- Holds two 2 mm plates of a drone's body exactly 40 mm apart.
- Mates at each end with an M3 screw through the plate. The screws reach up to 6 mm past the plate's face.
- Some of the posts stand over the landing legs. In a hard landing a leg pushes up with 59 N; assume that one post takes it all.
- It flies, so every gram counts sixteen times over.
- Dry outdoor use with vibration.
- 3,200 a year.

At 3,200 a year a plain round post from bar is the cheapest shape: turned, parted off at 40 mm and tapped at both ends. Aluminium 6061-T6 keeps it light and takes an M3 thread well; it is anodised.

The diameter is 5.5 mm, which leaves 1.25 mm of wall round the thread. The section there is 16.7 mm², so 59 N gives only 3.5 MPa. The thread's wall sets the size, not the load.

Each thread is 8 mm deep, 2 mm more than the longest screw reaches, and the tap drill goes 1.5 mm further. That leaves 21 mm of solid bar in the middle.

The model, in CadQuery:

```python
"""Standoff."""

import cadquery as cq

PITCH = {2.5: 0.45, 3: 0.5, 5: 0.8, 6: 0.75}  # M6 has the fine pitch
TAP_DEPTH = {2.5: 5.5, 3: 7}
RUN_OUT = 3  # pitches drilled past a blind thread
BOX_INSIDE = 40
STANDOFF_D = 5.5
STANDOFF_TAP = 8


def sink(body, face, d, depth):
    """A round hole from the middle of a face into the body."""
    return body.faces(face).workplane().hole(d, depth)


def tapped(body, face, m, depth=None):
    """A blind thread, and its tap drill below it."""
    depth = depth or TAP_DEPTH[m]
    body = sink(body, face, m, depth)
    return sink(body, face, m - PITCH[m], depth + RUN_OUT * PITCH[m])


standoff = cq.Workplane("XY").circle(STANDOFF_D / 2).extrude(BOX_INSIDE)
for end in (">Z", "<Z"):
    standoff = tapped(standoff, end, 3, STANDOFF_TAP)

result = standoff
```
